Each side of a stainless shelf cart has a bottom rail that joins the cart's legs to its casters. Take y from the rail's middle and x from the cart's centreline; the rail's centre is x = 411.

Legs of 38 mm square tube stand on it at y = -376 and 274, and two 25 mm square struts at y = -150 and 55. The casters sit under it at y = ±425. Each is held by a threaded bush with a 17.8 mm shank, 25 mm long, that should be supported at top and bottom, because the wheel trails by 32 mm and tries to tilt it.

Parked and full, the cart may weigh 300 kg, 736 N on each caster. A robot drives in between the two rails, so stay outside x = 350. The cart is welded, wiped down often and pushed by hand. 400 rails a year.

The rear caster sits well behind its leg, and that overhang sizes the rail. With the wheel trailing outward, the load acts 164 mm from the leg's face. In 304 tube of 38 x 25 mm, a 1.2 mm wall with 2 mm corners would see 736 x 164 / 1,184 mm³ = 102 MPa. That is half of yield, about 205 MPa, and would hold a cart parked on a flat floor.

It is not enough for pushing. Where one caster hangs over a gap or dip, a full cart can stand on two diagonal casters with 1,472 N on each, and the stress doubles to 204 MPa. That leaves no margin against bending at the leg. So the wall is 2 mm: with 3 mm corners that gives 1,472 x 164 / 1,780 mm³ = 136 MPa, two thirds of yield.

The 38 mm side lies flat and matches the legs' width, so they weld on flush. The inner face is at x = 392, 42 mm outside the robot's lane.

The rail is sawn to 900 mm, which leaves 25 mm beyond each caster. A plastic plug closes each end. The 2 mm wall leaves it 34 x 21 mm inside, where a 1.2 mm wall would leave 35.6 x 22.6 mm, so the plug's designer is asked for one that fits 2 mm walls. An 18 mm hole goes through both walls at each caster. The bush is as long as the tube is high, so it can be welded at top and bottom and pass the wheel's tilting moment to both walls. The holes lie evenly about the middle, so one rail fits either side.

The part in CadQuery (millimetres):

```python
"""Cart runner, the bottom rail. Here z runs along it from its front end, so the brief's y = 0 is z = 450; x = 0 is the rail's centre, and y is its height."""

import cadquery as cq

SIDES = (1, -1)
TUBE, BAR = 38, 25
RUNNER_L, CART_CASTER_Y = 900, 425
RUNNER_WALL, RUNNER_R = 2, 3  # for a full cart that stands on two diagonal casters
BUSH_HOLE = 18


def pad(w, h, length, r):
    """Extrudes a rectangle with corner radius r."""
    return cq.Workplane("XY").rect(w, h).extrude(length).edges("|Z").fillet(r)


def tube(w, h, wall, length, r):
    return pad(w, h, length, r).cut(pad(w - 2 * wall, h - 2 * wall, length, r - wall))


bush_holes = (
    cq.Workplane("XZ", origin=(0, BAR / 2, RUNNER_L / 2))
    .pushPoints([(0, s * CART_CASTER_Y) for s in SIDES])
    .circle(BUSH_HOLE / 2)
    .extrude(BAR)
)

result = tube(TUBE, BAR, RUNNER_WALL, RUNNER_L, RUNNER_R).cut(bush_holes)
```
